The cast aluminium wheels of a patrol robot have open spokes. Something must shut these openings from behind, against fingers and spray.

Datum: the wheel's axis, at the back face of the spokes.

- The rim's inside is 224 mm in diameter here and widens toward the robot.
- The hub is 70 mm in diameter here and narrows toward the robot.
- Eight spokes stand 45 degrees apart. Every second one has an M3 thread in its back, on an 88 mm circle.
- The piece goes in from the robot's side, and turns with the wheel at up to 75 rpm.
- It shows between the spokes and should look black, also when scratched.
- It meets sun, cleaning agents and temperature swings of 40 °C.
- Yearly need: 200.

A flat ring is enough, because the spokes' backs lie in one plane. I cut it by laser from 2 mm black ASA sheet. ASA stands sunlight, and its colour goes right through, so it needs no paint. At this speed the load is negligible.

The outside is 221 mm and the hole 73 mm, which leaves 1.5 mm to rim and hub. That is too narrow for a finger, yet wide enough for the plastic to grow: over 40 °C its outer radius gains about 0.4 mm.

Four 3.4 mm holes on the 88 mm circle take the M3 screws. They leave 0.2 mm of play all round. At that radius the plastic moves about 0.13 mm more than the aluminium, so the screws do not force it to buckle. From each hole to the inner edge there are still 5.8 mm of material.

The part in CadQuery (millimetres):

```python
"""Splash disc. Shuts the openings between the spokes against fingers and spray.

z = 0 is the face toward the robot; the face at z = 2 lies on the spokes' backs.
"""

import cadquery as cq

CLEAR = {2: 2.4, 3: 3.4, 4: 4.5, 5: 5.5, 6: 6.6, 8: 9}
SKIN = 2
RIM_INSIDE = 112
SPOKE_TURN = 22
CAP_D = 68
DISC_PCD = 88

disc = (
    cq.Workplane("XY")
    .circle(RIM_INSIDE - 1.5)
    .circle(CAP_D / 2 + 2.5)
    .polarArray(DISC_PCD / 2, SPOKE_TURN, 360, 4)
    .circle(CLEAR[3] / 2)
    .extrude(SKIN)
)

result = disc
```
